- Side wall of a sunken roof deck on a tractor: it closes the step between the deck and the higher cover beside it.
- Datum: rear top corner of the roof line, which rises 2.65° toward the front; x forward, z up.
- The deck's face lies 60 below the roof line. At the rear it turns down round a radius of 130 into a face through (−62, −63) and (−97, −447). The deck is ASA, 6 thick and 1,774 wide.
- The neighbouring cover is an ASA shell with an open side. Its edge stands 21 outboard of the deck's edge and follows the roof line, then (−106, −188) and (−117, −282), with rounded corners of 25.
- The wall is needed from z = −282 at the tail to 3,656 along the roof.
- Full sun, rain; no load but a hand. It must move with the cover.
- 50 a year.

The wall must grow with an ASA cover in the sun, so it is ASA too and is bonded to the cover's open edge. A metal strip would strain that long joint.

The gap to fill is 21 mm. The sheet is 15 mm thick, with its outer face on the cover, and leaves 6 mm beside the deck. The deck needs that room: when the sun warms it by 40 °C, it grows by 887 × 0.000095 × 40 = 3.4 mm to each side. Sheet 20 mm thick would leave about 1 mm, and the deck would press on the wall. 15 mm also gives the glue a stiff, flat face.

All the shape is in the outline, so a router with a 4 m bed cuts the piece from flat sheet, and the same blank serves both sides. A laser would melt and char ASA this thick, and the fumes are poisonous. The upper edge follows the cover, with the same 25 mm corners. The lower edge runs 20 mm under the deck's face and round the tail at a radius of 110 mm. That hides the edge of the 6 mm deck with 14 mm to spare. The front end is 80 mm high: the 60 mm step and those 20 mm.

The model, in CadQuery:

```python
"""Deck rim. The wall beside the sunken deck. It is bonded to the open side of the higher cover, the shoulder.

X points forward and Y is the brief's z; the brief's datum lies at (-788, 2683). Z is the wall's thickness.
"""

from math import tan
import cadquery as cq

SHOULDER_EDGE = 25
GAP = 2
SEAM_GAP = 3
ROOF_X, ROOF_Z = -788, 2683
TROUGH_DEEP = 60
GROOVE_X = 2960
GROOVE_R = 70
RIM_STRIP, RIM_END = (15, 20), GROOVE_X - GROOVE_R - 20  # thickness of the roof's rims, which leaves the deck room to grow in the sun, and how far they reach under the deck's face
SEAM = [(-905, 2398), (3170, 2533), (4042, 2311)]
TAIL_CREASE = (-894, 2495)
CREST = (3270, 2871)
TONGUE_FOOT = (-885, 2236)
TONGUE_X = -850
TONGUE_R = 130


def on_line(a, b, x=None, z=None):
    """The point of the line a to b at that x or z."""
    t = (x - a[0]) / (b[0] - a[0]) if z is None else (z - a[1]) / (b[1] - a[1])
    return (a[0] + t * (b[0] - a[0]), a[1] + t * (b[1] - a[1]))


ROOF = cq.Plane(origin=(ROOF_X, ROOF_Z, 0), xDir=(CREST[0] - ROOF_X, CREST[1] - ROOF_Z, 0), normal=(0, 0, 1))


def on_roof(x, z):
    """The point at x along the roof's slope and z above it."""
    return ROOF.toWorldCoords((x - ROOF_X, z, 0)).toTuple()[:2]


DECK_LINE = [on_roof(x, -TROUGH_DEEP) for x in (0, 1000)]
TONGUE_KNEE = cq.Vector(*on_line(*DECK_LINE, x=TONGUE_X))
DOWN_TONGUE, UP_DECK = ((cq.Vector(*spot) - TONGUE_KNEE).normalized() for spot in (TONGUE_FOOT, DECK_LINE[1]))
FLAP_REACH = TONGUE_R / tan(DOWN_TONGUE.getAngle(UP_DECK) / 2)
FLAP_AXIS = TONGUE_KNEE + UP_DECK * FLAP_REACH + UP_DECK.cross(cq.Vector(0, 0, TONGUE_R))

thick, under = RIM_STRIP
belt, end = SEAM[0][1] + SEAM_GAP, RIM_END - GAP
inner_knee = FLAP_AXIS + (TONGUE_KNEE - FLAP_AXIS) * (1 - under / TONGUE_R)
knee = inner_knee.toTuple()[:2]
foot = (inner_knee + DOWN_TONGUE * FLAP_REACH).toTuple()[:2]
low, high = (on_roof(end, z) for z in (-TROUGH_DEEP - under, 0))

result = (
    cq.Workplane("XY")
    .polyline([on_line(foot, knee, z=belt), knee, low, high, (ROOF_X, ROOF_Z), TAIL_CREASE, (SEAM[0][0], belt)])
    .close()
    .extrude(thick)
    .edges(cq.selectors.NearestToPointSelector((*knee, thick / 2)))
    .fillet(TONGUE_R - under)
    .edges(cq.selectors.NearestToPointSelector((ROOF_X, ROOF_Z, thick / 2)))
    .fillet(SHOULDER_EDGE)
    .edges(cq.selectors.NearestToPointSelector((*TAIL_CREASE, thick / 2)))
    .fillet(SHOULDER_EDGE)
)
```
